- Needed: 200 a year, for a robot hand in a cleanroom.
- Job: carry the heel side of a 300 × 0.775 mm wafer and stop it from sliding that way.
- Datum: wafer centre on the top face of an aluminium plate; the heel is toward −x.
- Wafer: underside 0.88 mm up at its rim. Stops share a circle of radius 150.9 mm with others at the front. Touch only the outer 3 mm; no metal, no loose fibres. It may arrive 1 mm off centre.
- Plate offers a 3 mm hole at (−160.8, 0), slots 3 × 4 mm, long in y, at (−153.8, ±47), and M1.6 threads at (−158.4, ±27.9).
- Screws: 4 mm long, 2.8 mm of it in the plate; heads 5 mm across, 1 mm high.
- Height: up to 2.5 mm.
- Loads: 0.59 N down, 1.26 N outward when braking.
- Temperature: 20 to 100 °C.

Unfilled PPSU keeps metal and fibres off the wafer and stays stiff at 100 °C. At 200 a year a mould doesn't pay, so the arc is milled from plate: top and outline first, then the underside round its pegs.

Two tongues, 12 mm wide at y ±50, reach in to radius 144 mm and carry the wafer. They fall inward at 1.5°, so only its rim touches. Two shallow bays set the wall back and leave short stops at the middle and at both ends. Each stop is upright to 1.3 mm above the plate, just past the middle of the rim, then leans back 30° and gathers a wafer up to 1.2 mm off.

Three 2.9 mm pegs locate the arc. The outer two slide in the plate's slots as the plastic outgrows the aluminium. The screws have 0.15 mm of play all round and only clamp. Their heads sink flush into the flat outer band of the 2.2 mm high top.

The part in CadQuery (millimetres):

```python
"""Arc support."""

from math import cos, hypot, radians, sin, tan
import cadquery as cq

WAFER_D = 300
POCKET_PLAY = 0.9
POCKET_R = WAFER_D / 2 + POCKET_PLAY
SUPPORT_H = 2.2
SEAT_H = 0.9  # above the plate, at the foot of the stops; a sagging wafer clears the plate by 0.5
SEAT_SLOPE = 1.5  # both seats lie on one cone, so that only the wafer's rim touches
STOP_FOOT_H = 0.4  # upright to the middle of the wafer's rim, so that braking can't make it climb
LEAD_IN_ANGLE = 30  # from upright, above the foot: it gathers a wafer that lies 1.2 off toward the arc
ARC_R = 165
ARC_SPAN = 177
ARC_CORNER_R = 0.5
CROWN_R = 158  # the top is flat outside this radius, and falls toward the wafer inside it
CROWN_FALL = 0.3
BAY_R = 154  # two bays set the wall back, and leave a land at the middle and at each end
BAY_FROM = 2
BAY_TO = 31
BAY_CORNER_R = 2
TONGUE_Y = 50
TONGUE_W = 12
TONGUE_R = 144
TONGUE_ROOT_R = 2.5
TONGUE_CORNER_R = 1.5
FIXING_R = 160.8
ARC_SCREW_ANGLE = 10
PEG_ANGLE = 17  # a peg in a hole sets the arc's middle; two more stand in slots, so that it can grow with heat
PEG_HOLE_D = 3
PEG_PLAY = 0.1
PEG_D = PEG_HOLE_D - PEG_PLAY
PEG_H = 1.2
PEG_LEAD_IN = 0.3
BLOCK_L = 22
SCREW_D = 1.6
SCREW_HEAD_D = 5
SCREW_HEAD_H = 1
SCREW_PLAY = 0.3  # round shank and head: the screws only clamp, the pegs locate
SCREW_HOLE_D = SCREW_D + SCREW_PLAY
COUNTERBORE_D = SCREW_HEAD_D + SCREW_PLAY


def at_heel(radius, angle):
    """A point on the heel side of the wafer, by its angle from -x toward +y."""
    return (-radius * cos(radians(angle)), radius * sin(radians(angle)))


def seat_height(radius):
    return SEAT_H - (POCKET_R - radius) * tan(radians(SEAT_SLOPE))


def stop_radius(height):
    """On the lead-in of a stop, at that height above the plate."""
    return POCKET_R + (height - SEAT_H - STOP_FOOT_H) * tan(radians(LEAD_IN_ANGLE))


ARC_SCREWS = [at_heel(FIXING_R, side * ARC_SCREW_ANGLE) for side in (1, -1)]
PEGS = [at_heel(FIXING_R, side * PEG_ANGLE) for side in (0, 1, -1)]


def arc_outline():
    tongues = (
        cq.Workplane("XY")
        .pushPoints([(0, TONGUE_Y), (0, -TONGUE_Y)])
        .rect(2 * ARC_R, TONGUE_W)
        .extrude(SUPPORT_H)
    )
    hollow = (
        cq.Workplane("XY").circle(POCKET_R).extrude(SUPPORT_H)
        .cut(tongues)
        .union(cq.Workplane("XY").circle(TONGUE_R).extrude(SUPPORT_H))
    )
    span = (
        cq.Workplane("XY")
        .box(2 * ARC_R, ARC_SPAN, SUPPORT_H, centered=(True, True, False))
        .translate((-ARC_R, 0, 0))
    )
    arc = cq.Workplane("XY").circle(ARC_R).extrude(SUPPORT_H).cut(hollow).intersect(span)
    for radius, blend in ((POCKET_R, TONGUE_ROOT_R), (TONGUE_R, TONGUE_CORNER_R)):
        arc = arc.edges("|Z").filter(
            lambda e: abs(hypot(e.Center().x, e.Center().y) - radius) < 1e-3
            and abs(abs(e.Center().y) - TONGUE_Y) < TONGUE_W
        ).fillet(blend)
    return (
        arc.edges("|Z")
        .filter(lambda e: abs(abs(e.Center().y) - ARC_SPAN / 2) < 1e-3)
        .fillet(ARC_CORNER_R)
    )


def arc_bays():
    return (
        cq.Workplane("XY", origin=(0, 0, SEAT_H))
        .moveTo(*at_heel(BAY_R, BAY_FROM))
        .lineTo(*at_heel(TONGUE_R, BAY_FROM))
        .lineTo(*at_heel(TONGUE_R, BAY_TO))
        .lineTo(*at_heel(BAY_R, BAY_TO))
        .threePointArc(at_heel(BAY_R, (BAY_FROM + BAY_TO) / 2), at_heel(BAY_R, BAY_FROM))
        .close()
        .extrude(SUPPORT_H)
        .edges("|Z")
        .filter(lambda e: hypot(e.Center().x, e.Center().y) > POCKET_R)
        .fillet(BAY_CORNER_R)
        .mirror("XZ", union=True)
    )


def pocket_section(rim_h, rim_r):
    """Half section of the wafer's room: the seat's cone, the stop with its lead-in, and the top from there out to rim_r."""
    clear = SUPPORT_H + 1
    inner_r = POCKET_R - BLOCK_L
    return cq.Workplane("XZ").polyline([
        (inner_r, seat_height(inner_r)), (POCKET_R, SEAT_H), (POCKET_R, SEAT_H + STOP_FOOT_H),
        (stop_radius(rim_h), rim_h), (rim_r, SUPPORT_H), (rim_r, clear), (inner_r, clear),
    ]).close()


arc = (
    arc_outline()
    .cut(pocket_section(SUPPORT_H - CROWN_FALL, CROWN_R).revolve(360, (0, 0, 0), (0, 1, 0)))
    .cut(arc_bays())
    .copyWorkplane(cq.Workplane("XY", origin=(0, 0, SUPPORT_H)))
    .pushPoints(ARC_SCREWS)
    .cboreHole(SCREW_HOLE_D, COUNTERBORE_D, SCREW_HEAD_H)
)
pegs = cq.Workplane("XY").pushPoints(PEGS).circle(PEG_D / 2).extrude(-PEG_H)
arc = arc.union(pegs).edges("<Z").chamfer(PEG_LEAD_IN)

result = arc
```
